A welding robot's last axis ends in a small gear unit, and this piece turns that unit's output into a standard tool face. Behind, it meets a flat Ø54 output with a Ø20 pilot 4 mm long, eight M3 threads on Ø40 and a Ø4 pin hole on the same circle; in front it has to present ISO 9409-1-40-4-M6, with a Ø50 h8 outside, a Ø25 H7 recess, four M6 threads on Ø40 and a Ø6 pin 90° round from the rear one. Its edge needs a Ø4 hole, 4 mm deep and opposite the front pin, for the gauge that sets the axis's zero; the gauge's other pin goes into the wrist body. It carries 6 kg with its centre 80 mm ahead and 80 mm off the axis, passes on up to 32 N·m of twist, and works close to the arc; 400 a year.

Both bolt patterns fall on the same Ø40 circle, and that shapes the piece. Two M3 screws go between each pair of M6 threads, each 7.8 mm from the nearer one. Their 6.2 mm counterbores then leave 1.7 mm of metal to the M6 threads, and 2 mm remain outside those. Walls this thin, and threads that are used at each tool change, call for steel, so it is turned from C45 bar and blackened.

The thickness is 14 mm: 6 mm for the tool's recess and 8 mm of Ø20 bore for the rear pilot. The M6 threads run right through. The M3 heads sink 4 mm, below the tool face.

Twist is held by friction: 8 screws × 2.2 kN × 0.15 × 20 mm = 53 N·m, against 32. The pins only set the angle. The front pin's hole is held to Ø0.03 with the recess.

The model, in build123d:

```python
"""Tool flange."""

import math
from typing import NamedTuple
from build123d import *

def top(z, x=0, y=0):
    return Plane((x, y, z), (1, 0, 0), (0, 0, 1))


def under(z, x=0, y=0):
    return Plane((x, y, z), (1, 0, 0), (0, 0, -1))


def near(y, x=0, z=0):
    return Plane((x, y, z), (1, 0, 0), (0, -1, 0))


def polar(pcd, angles):
    return [(pcd / 2 * math.cos(math.radians(a)), pcd / 2 * math.sin(math.radians(a))) for a in angles]


def circle_of(pcd, count, start=0):
    return polar(pcd, [start + 360 * k / count for k in range(count)])


PITCH = {3: 0.5, 4: 0.7, 5: 0.8, 6: 1, 8: 1.25, 10: 1.5, 12: 1.75, 14: 2, 16: 2}
CLEAR = {3: 3.4, 4: 4.5, 5: 5.5, 6: 6.6, 8: 9, 10: 11, 14: 15.5, 16: 18}
LINK_DOWEL, WRIST_DOWEL = (6, 20), (4, 10)  # one clocks each link to its drive; those that enter a reducer are diamond pins
CENTRE = [(0, 0)]


class Holes(NamedTuple):
    """Like holes in a face. kind: drill (right through), blind (to the drill's point), flat (flat floor), ream, tap (blind) or thread (right through)."""
    face: Plane
    points: list
    d: float
    depth: float
    kind: str = "drill"
    fine: float = 0

    @property
    def pitch(self):
        return self.fine or PITCH[self.d]

    def places(self, above=0, frame=Location()):
        return [frame * self.face.location * Pos(x, y, above) for x, y in self.points]


class Seat(NamedTuple):
    """A round, flat-floored seat with a lead-in chamfer."""
    face: Plane
    d: float
    depth: float
    lead: float = 0.8


class Notches(NamedTuple):
    """Round-ended notches for screws' heads, sunk from a height and open to the edge; each place is (x, y, angle)."""
    z: float
    places: list
    d: float
    depth: float

    @property
    def faces(self):
        return [Plane(Location((x, y, self.z), (0, 0, angle))) for x, y, angle in self.places]


class Slot(NamedTuple):
    """A round-ended slot along x of a face."""
    face: Plane
    length: float
    width: float
    depth: float


def dowel_hole(face, points, dowel):
    """A reamed hole for half of a dowel, with room under its end."""
    return Holes(face, points, dowel[0], dowel[1] / 2 + 1, "ream")


def zero_hole(face, depth=5):
    """At an axis's zero, the two pins of a gauge go into one of these on each side of the joint"""
    return Holes(face, CENTRE, 4, depth, "ream")


class Reducer(NamedTuple):
    """The flange seats on z = 0; the spigot lies below it and the output face above. Grams: case, output, input."""
    name: str
    grams: tuple
    d: float
    flange: float
    body: float
    spigot: float
    nose: float
    output_d: float
    output: float
    pcd: float
    count: int
    screw: int
    output_points: list
    output_screw: int
    dowel_points: list
    centring: float = 0

    @property
    def screws(self):
        return circle_of(self.pcd, self.count, 180 / self.count)

    @property
    def taps(self):
        return Holes(top(self.output), self.output_points, self.output_screw, 2.2 * self.output_screw, "thread")

    @property
    def dowel(self):
        return LINK_DOWEL if self.d > 120 else WRIST_DOWEL

    @property
    def dowel_seat(self):
        return dowel_hole(top(self.output), self.dowel_points, self.dowel)


FLANGE = 110
FIT = 0.04
WAVE_BEARINGS = "with crossed roller bearing, and its input on two ball bearings"
J6_REDUCER = Reducer(f"strain wave reducer size 17, 50 to 1, 16 N m, {WAVE_BEARINGS}", (450, 360, 40), 82, 7, 64, 14, 31, 54, 34, 73, 12, 3, circle_of(40, 8, 22.5), 3, [(20, 0)], 20)
WRIST_NOSE = 62
FLANGE_THICK = FLANGE - WRIST_NOSE - J6_REDUCER.output
FLANGE_D, TOOL_PILOT = 50 - FIT / 2, 25  # the standard's outer pilot, 50 h8, and its recess
FLANGE_OUTSIDE = [(49, -FLANGE_THICK), (FLANGE_D, 0.5 - FLANGE_THICK), (FLANGE_D, -0.5), (49, 0)]
FLANGE_INSIDE = [(J6_REDUCER.centring + 1, -FLANGE_THICK), (J6_REDUCER.centring, 0.5 - FLANGE_THICK), (J6_REDUCER.centring, -6), (TOOL_PILOT, -6), (TOOL_PILOT, -0.5), (TOOL_PILOT + 1, 0)]
FLANGE_TAPS, FLANGE_DOWEL = Holes(top(0), circle_of(40, 4, 45), 6, FLANGE_THICK, "thread"), Holes(top(0), [(0, 20)], 6, 7, "ream")
FLANGE_SINKS = Holes(top(0), J6_REDUCER.output_points, 6.2, 4, "flat")
FLANGE_HOLES = Holes(top(-4), J6_REDUCER.output_points, CLEAR[3], FLANGE_THICK - 4)
FLANGE_REAR_DOWEL, FLANGE_ZERO = dowel_hole(under(-FLANGE_THICK), J6_REDUCER.dowel_points, WRIST_DOWEL), zero_hole(near(-25, 0, -FLANGE_THICK / 2), 4)


def rod(d, z0, z1, face=Plane.XY, points=CENTRE, mode=Mode.ADD):
    with BuildSketch(face.offset(z0)) as section:
        with Locations(*points):
            Circle(d / 2)
    extrude(section.sketch, z1 - z0, dir=face.z_dir, mode=mode)


def outline(points, corner=0):
    """A polygon of (x, y) or (x, y, radius); corner rounds those that have no radius of their own."""
    radii = [p[2] if len(p) > 2 else corner for p in points]
    with BuildSketch() as shape:
        with BuildLine():
            Polyline(*[p[:2] for p in points], close=True)
        make_face()
        for point, radius in zip(points, radii):
            if radius:
                fillet(shape.vertices().sort_by_distance((*point[:2], 0))[0], radius)
    return shape.sketch


def turned(outside, inside=(), face=Plane.XY, mode=Mode.ADD, rounds=0):
    """A body of revolution from its outer and inner profiles, each as (diameter, z); rounds softens the outer corners."""
    inside = inside or [(0, outside[0][1]), (0, outside[-1][1])]
    with BuildSketch(Plane(face.origin, face.x_dir, -face.y_dir)) as section:
        add(outline([(d / 2, z) for d, z in [*outside, *inside[::-1]]]))
        if rounds:
            fillet([v for v in section.vertices() if any(math.dist((v.X, v.Y), (d / 2, z)) < 0.01 for d, z in outside[1:-1])], rounds)
    revolve(section.sketch, Axis(face.origin, face.z_dir), mode=mode)


def machine(*features):
    """Cuts holes, seats, slots and notches. A blind thread is drilled three pitches deeper than it is tapped."""
    for f in features:
        if isinstance(f, Notches):
            for face in f.faces:
                with BuildSketch(face) as notch:
                    SlotCenterPoint((f.d, 0), (0, 0), f.d)
                extrude(notch.sketch, -f.depth, mode=Mode.SUBTRACT)
            continue
        if isinstance(f, Slot):
            with BuildSketch(f.face) as slot:
                SlotOverall(f.length, f.width)
            extrude(slot.sketch, -f.depth, mode=Mode.SUBTRACT)
            continue
        if isinstance(f, Seat):
            mouth = [(f.d + 2 * f.lead, -0.0), (f.d, -f.lead)] if f.lead else [(f.d, 0)]
            turned([*mouth, (f.d, -f.depth)][::-1], face=f.face, mode=Mode.SUBTRACT)
            continue
        rod(f.d, -f.depth, 0, f.face, f.points, Mode.SUBTRACT)
        if f.kind == "blind":
            for place in f.places(-f.depth):
                add(Solid.make_cone(f.d / 2, 0, 0.3 * f.d, Plane(place).reverse()), mode=Mode.SUBTRACT)
        if f.kind == "tap":
            rod(f.d - f.pitch, -f.depth - 3 * f.pitch, -f.depth, f.face, f.points, Mode.SUBTRACT)


with BuildPart() as plate:
    turned(FLANGE_OUTSIDE, FLANGE_INSIDE)
    machine(FLANGE_TAPS, FLANGE_DOWEL, FLANGE_SINKS, FLANGE_HOLES, FLANGE_REAR_DOWEL, FLANGE_ZERO)

result = plate.part
```
